Under a driverless vehicle's sprung wheel unit, a vertical 40 mm pole ends 70 mm above the road with an M16 thread, 32 mm deep, in its lower face, and this part must hold a coil spring there, 66 mm inside and 86 mm outside, whose lower end lies 5 mm below the pole's end. It also carries a rubber stop ring, 58 mm outside and 41 mm inside, whose underside lies 12 mm above the pole's end and which ends the upward travel. The spring pushes down with 1.5 to 2.8 kN, and spring and stop together with up to 8.3 kN when a laden wheel meets a high bump; it lives in road spray, and 80 are wanted yearly.

Spring and stop both push this part off the pole, so one M16 screw from below holds it: 8.3 kN at worst, a small load for that size. A floor 17 mm thick lies under the pole's end. With a 45 mm screw it leaves 28 mm in the pole's thread.

I turn it from S235 bar and zinc plate it against the spray. The flange is 90 mm across, 2 mm beyond the spring all round, and 12 mm thick. A 62 mm boss centres the spring with 2 mm of clearance, so the coils don't rub as they shorten.

The boss rises 12 mm past the pole's end. Its 40.1 mm bore locates the seat on the pole, and its top face is the bed for the rubber ring. The flange's underside lies 53 mm above a level road, which leaves 37 mm under the screw's head.

The part in build123d (millimetres):

```python
"""Spring seat. z = 0 is the flange's underside, 53 above the road; POLE_Z and SEAT_Z are heights above the road."""

from build123d import *

POLE_D = 40
POLE_Z = (70, 273)
SEAT_D = 90
SEAT_Z = (53, 65, 82)
SEAT_BOSS = 62
CLEAR = {3: 3.4, 4: 4.5, 5: 5.5, 6: 6.6, 8: 9, 10: 11, 12: 13.5, 14: 15.5, 16: 17.5}


def seat_profile():
    r, boss, pole, bore = SEAT_D / 2, SEAT_BOSS / 2, POLE_D / 2 + 0.05, CLEAR[16] / 2
    ledge, top, floor = SEAT_Z[1] - SEAT_Z[0], SEAT_Z[2] - SEAT_Z[0], POLE_Z[0] - SEAT_Z[0]
    return [(bore, 0), (r - 1, 0), (r, 1), (r, ledge), (boss, ledge), (boss, top - 1), (boss - 1, top), (pole + 0.5, top), (pole, top - 0.5), (pole, floor), (bore, floor)]


profile = seat_profile()

with BuildPart() as piece:
    with BuildSketch(Plane.XZ):
        Polygon(*profile, align=None)
    revolve(axis=Axis.Z)

result = piece.part
```
